A small indoor servo needs a cover, 200,000 a year, that closes its lower end against dust and keeps a circuit board up against ledges in the body. With heights from the seam and x from mid-length, the body's rim is 40.1 × 19.4 mm outside and 38.2 × 17.45 mm inside, and four 2 mm screws on 36 × 15.3 mm, each in a corner column of 2 mm radius, come from below with heads 3.8 mm wide and 1.66 mm high, which must not stand out. The board's underside lies at +2.5 mm, with ledges at x −14.3 and −1.2, from 7.5 mm off the centreline outward; the motor, 17 mm across at x 10.35, ends at −2.1 mm, its 14.6 mm cap at −2.6 mm, its 5 mm rear boss at −3.4 mm and its two solder tags, 5.2 mm either side of the centreline, at −3.5 mm, a grommet with a neck of 6.3 × 3.3 mm leaves through the end wall at negative x, just under the seam, and nothing may reach below −5.5 mm.

The cover locates and supports several things at once, so I mould it in glass-filled nylon with every feature formed along the mould's opening.

It is 5 mm deep with a 1.2 mm floor, which leaves 0.4 mm under the motor's boss and 0.3 mm under its tags. A ring 1 mm high surrounds that boss without gripping it. Four posts rise to 0.2 mm below the board, so tolerances cannot clamp it hard.

Two lips stand 1 mm above the seam inside the long walls, beside the board, with 0.06 mm of play; they locate the cover and shield the joint there from dust.

The corners are notched 1.8 mm deep, so the 1.66 mm screw heads stay inside the outline, and 3.2 mm of solid column lies over each head. The end wall has an open notch of 6 × 3 mm, which squeezes the grommet by 0.3 mm each way when the case closes.

CAD program (build123d, mm):

```python
"""Bottom cover, z up from its underside: the seam is at z = 5."""

from math import radians, tan
from typing import NamedTuple
from build123d import *

LENGTH, WIDTH, CORNER_R = 40.5, 19.8, 1.5
DRAFT = 0.5  # on walls that are otherwise square
LOWER_SEAM = 5.0
UPPER_SEAM = 26.0
COVER_EDGE = 0.8
NOTCH_R, NOTCH_DEPTH = 2.3, 1.8  # the screw heads lie just above the underside
ROOM_L = 38.2
MOTOR_ROOM_W = 17.45
ROOM_CORNER_R = 0.6
ROOT_R = 0.3
WALL, FLOOR_T = 1.1, 1.2
SCREW_PITCH, COLUMN_R = (36.0, 15.3), 2.0
SCREW_CLEAR_D = 2.2
LIP_T = 0.8
LIP_H = 1.0
LIP_PLAY = 0.06
END_PLAY = 0.2  # of whatever lies between two mouldings


class Gear(NamedTuple):
    """Spur teeth of 20 degrees."""

    module: float
    teeth: int
    shift: float
    thinning: float

    @property
    def pitch_r(self):
        return self.module * self.teeth / 2

    @property
    def tip_r(self):
        return self.pitch_r + self.module * (1 + self.shift)

    @property
    def root_r(self):
        return self.pitch_r - self.module * (1.25 - self.shift)


SHIFT = 0.4
PINION, WHEEL = (SHIFT, 0.01), (-SHIFT, 0.04)  # shift and thinning of the teeth; here the gears only give the motor's place
MOTOR_PINION, WHEEL_1 = Gear(0.3, 10, *PINION), Gear(0.3, 53, -SHIFT, 0.06)
PINION_3, OUTPUT_WHEEL = Gear(0.4, 13, *PINION), Gear(0.4, 42, *WHEEL)
OUTPUT_X = -10.1
CENTRE_X = OUTPUT_X + OUTPUT_WHEEL.pitch_r + PINION_3.pitch_r
MOTOR_X = CENTRE_X + WHEEL_1.pitch_r + MOTOR_PINION.pitch_r
EDGE = 0.1
MOTOR_PLAY = 0.1
MOTOR_BORE = 5.05
CUP_WALL = 0.9
CUP_H = 1.0
BOARD_Z = 7.5
LEDGE_X, LEDGE_W, LEDGE_Y = (-14.3, -1.2), 1.1, 7.5
COVER_LIP_X = (-16.5, 4.0)  # under the seam the lips run into the screw columns
GROMMET_NECK = (6.0, 3.0)
LEAN = tan(radians(DRAFT))
COVER_L, COVER_W = (size - 2 * LEAN * (UPPER_SEAM - LOWER_SEAM) for size in (LENGTH, WIDTH))
UP, DOWN = (Align.CENTER, Align.CENTER, Align.MIN), (Align.CENTER, Align.CENTER, Align.MAX)


def level(z):
    return Plane.XY.offset(z)


def floor_edges(part, z):
    """Round the largest flat face at that height."""
    return part.faces().filter_by(Plane.XY).filter_by_position(Axis.Z, z - 0.01, z + 0.01).sort_by(SortBy.AREA)[-1].outer_wire().edges()


def corner_blocks(radius):
    """Four blocks that reach out past the corners, rounded about the case screws."""
    reach = 4
    with BuildSketch() as blocks:
        with GridLocations(SCREW_PITCH[0] + reach, SCREW_PITCH[1] + reach, 2, 2):
            RectangleRounded(reach + 2 * radius, reach + 2 * radius, radius)
    return blocks.sketch


def room_outline(width, z, inset=0.0, column_r=COLUMN_R):
    """The room between the walls and the four screw columns."""
    blocks = corner_blocks(column_r + inset)
    with BuildSketch(level(z)) as room:
        Rectangle(ROOM_L - 2 * inset, width - 2 * inset)
        add(blocks, mode=Mode.SUBTRACT)
        if inset < ROOM_CORNER_R:
            fillet(room.vertices().group_by(lambda v: round(max(abs(v.X) - ROOM_L / 2, abs(v.Y) - width / 2), 3))[-1], ROOM_CORNER_R - inset)
    return room.sketch


def room_outlines(width, z0, z1, inset=0.0, column_r=COLUMN_R, draft=DRAFT):
    """To loft: the room at z0, and narrower by its draft at z1."""
    return [room_outline(width, z, inset + tan(radians(draft)) * abs(z - z0), column_r) for z in (z0, z1)]


with BuildPart() as cover:
    with BuildSketch(level(LOWER_SEAM)):
        RectangleRounded(COVER_L, COVER_W, CORNER_R - (LENGTH - COVER_L) / 2)
    extrude(amount=-LOWER_SEAM, taper=DRAFT)
    fillet(cover.edges().group_by(Axis.Z)[0], COVER_EDGE)

    # Inside, with the notch for the grommet
    step_z = NOTCH_DEPTH + LIP_T
    loft(room_outlines(MOTOR_ROOM_W, LOWER_SEAM, step_z), ruled=True, mode=Mode.SUBTRACT)
    loft(room_outlines(MOTOR_ROOM_W, step_z, FLOOR_T, LEAN * (LOWER_SEAM - step_z), NOTCH_R + LIP_T + EDGE), ruled=True, mode=Mode.SUBTRACT)
    fillet(floor_edges(cover, FLOOR_T), ROOT_R)
    with Locations(level(LOWER_SEAM)), GridLocations(*SCREW_PITCH, 2, 2):
        Hole(SCREW_CLEAR_D / 2)
    with Locations((-ROOM_L / 2, 0, LOWER_SEAM)):
        Box(4 * WALL, *GROMMET_NECK, align=DOWN, mode=Mode.SUBTRACT)

    # Lips that locate it, posts that keep the board on its ledges and a cup for the motor's end
    lip_y, (x0, x1) = MOTOR_ROOM_W / 2 - LIP_PLAY, COVER_LIP_X
    with BuildSketch(Plane.YZ.offset(x0)):
        Polygon((lip_y - LIP_T - EDGE, FLOOR_T), (lip_y + EDGE, FLOOR_T), (lip_y + EDGE, LOWER_SEAM), (lip_y, LOWER_SEAM), (lip_y - EDGE, LOWER_SEAM + LIP_H), (lip_y - LIP_T, LOWER_SEAM + LIP_H), align=None)
        mirror(about=Plane.YZ)
    extrude(amount=x1 - x0)
    with BuildSketch(level(LOWER_SEAM)):
        Rectangle(LENGTH, WIDTH)
        add(room_outline(MOTOR_ROOM_W, 0, LIP_PLAY), mode=Mode.SUBTRACT)
    extrude(amount=LIP_H, mode=Mode.SUBTRACT)
    with BuildSketch(level(FLOOR_T)):
        with Locations(*((x, side * (LEDGE_Y + WALL / 2 - EDGE)) for x in LEDGE_X for side in (-1, 1))):
            Rectangle(2 * LEDGE_W, WALL)
    extrude(amount=BOARD_Z - END_PLAY - FLOOR_T, taper=DRAFT)
    cup_r = MOTOR_BORE / 2 + MOTOR_PLAY
    with Locations((MOTOR_X, 0, FLOOR_T)):
        Cylinder(cup_r + EDGE + CUP_WALL, CUP_H, align=UP)
        Cone(cup_r, cup_r + EDGE, CUP_H, align=UP, mode=Mode.SUBTRACT)

    # Notches for the screw heads
    extrude(corner_blocks(NOTCH_R), amount=NOTCH_DEPTH, mode=Mode.SUBTRACT)

result = cover.part
```
